We need 1,200 of these small supports a year, four for each panel saw. They stand on the corners of the outrigger, the frame beside the carriage, and hold boards at table height. The crosscut fence also swings over one of them when it is set to a mitre.

- Below: the frame's side tube, 50 mm wide, 40 mm high and 2 mm in wall. Its top is 40 mm under table height.
- Beside the inner pair: the end of a cross tube 40 mm wide and 80 mm high. Its lower half meets the side tube, and its upper half should meet the support in the same plane.
- The outer ends of the side tubes are closed with ribbed plastic inserts. The outer pair of supports should be closed in the same way.
- Load: the whole weight of a 90 kg board, 883 N, while it is being laid down.

The gap to table height is 40 mm, and the support should be flush with a tube 50 mm wide. A short piece of the same 50 x 40 x 2 mm tube does both. It needs no stock of its own, and the insert that closes the side tube fits it too.

Because both tubes have the same width, their inner faces form one plane, and the 80 mm high cross tube can butt against both.

Each piece is 110 mm long. Its two upright walls carry the board: 883 N / (2 x 2 x 110 mm²) = 2 MPa. The flat top is stressed far more when a board's edge lands along its middle. Taken as hinged at the walls, 46 mm apart, it bends with 883 N x 46 mm / 4 = 10,155 N mm. Its section modulus is 110 x 2² / 6 = 73.3 mm³, which makes 138 MPa. S235 yields at 235 MPa, so the 2 mm wall is strong enough. A wall of 1.5 mm comes to 252 MPa in the same sum, and would pass only with the help of the tube's stiff corners, which the sum leaves out.

The material is S235, which can be welded to the frame. The piece is sawn square at both ends, has no holes, and is powder-coated together with the outrigger.

The model, in OpenSCAD:

```openscad
// Fence rest.

$fn = 96;

side_tube_w = 50;
tube_h = 40;
tube_t = 2;
rest_l = 110;

module rounded_rectangle(w, h, r) {
    offset(r = r)
        square([w - 2 * r, h - 2 * r], center = true);
}

// Feature: rectangular tube along z.
module box_tube(w, h, wall, length) {
    r = 2 * wall;
    linear_extrude(height = length)
        difference() {
            rounded_rectangle(w, h, r);
            rounded_rectangle(w - 2 * wall, h - 2 * wall, r - wall);
        }
}

module fence_rest() {
    box_tube(side_tube_w, tube_h, tube_t, rest_l);
}

fence_rest();
```
